In a cycloidal reducer, eight pins carry the torque from two orbiting discs to the output shaft's carrier; 20,000 are needed a year. The carrier is 18 mm thick, with 14.00 mm through holes. Measured back from its rear face, the discs lie from 0.5 to 12.5 mm and from 16.5 to 28.5 mm, and a fixed wall stands at 29.4 mm, which thrust and tolerances can bring 0.75 mm nearer. A loose hardened roller turns on each pin in grease, at about 380 rpm. At peak torque the rear disc pushes the worst pin with 1.93 kN, 22.5 mm behind the carrier.

The pin is a cantilever and also a roller's journal. Its worst moment is 1.93 kN × 22.5 mm = 43 N m, which on 14 mm gives 161 MPa, easy for hardened bearing steel. That steel also gives the roller a hard track.

I keep one diameter from end to end, 14.03 mm, so the pin can be headed from wire, hardened through and ground centreless. The same size is 0.03 mm tight in the carrier and needs no shoulder, screw or clip. The length is 46 mm: 18 in the carrier, flush with its front, and 28 behind it. That ends 0.5 mm short of the rear disc's far face and still leaves 0.65 mm to the wall when it is nearest. Chamfers of 1 mm lead the pin into its hole and the roller onto the pin.

The part in CadQuery (millimetres):

```python
"""Output pin."""

import cadquery as cq

TIGHT = 0.03  # interference of a pressed hub or pin
OUTPUT_PIN_D = 14
OUTPUT_PIN_L = 46

result = (
    cq.Workplane("XY")
    .circle((OUTPUT_PIN_D + TIGHT) / 2)
    .extrude(OUTPUT_PIN_L)
    .faces("<Z or >Z")
    .edges()
    .chamfer(1)
)
```
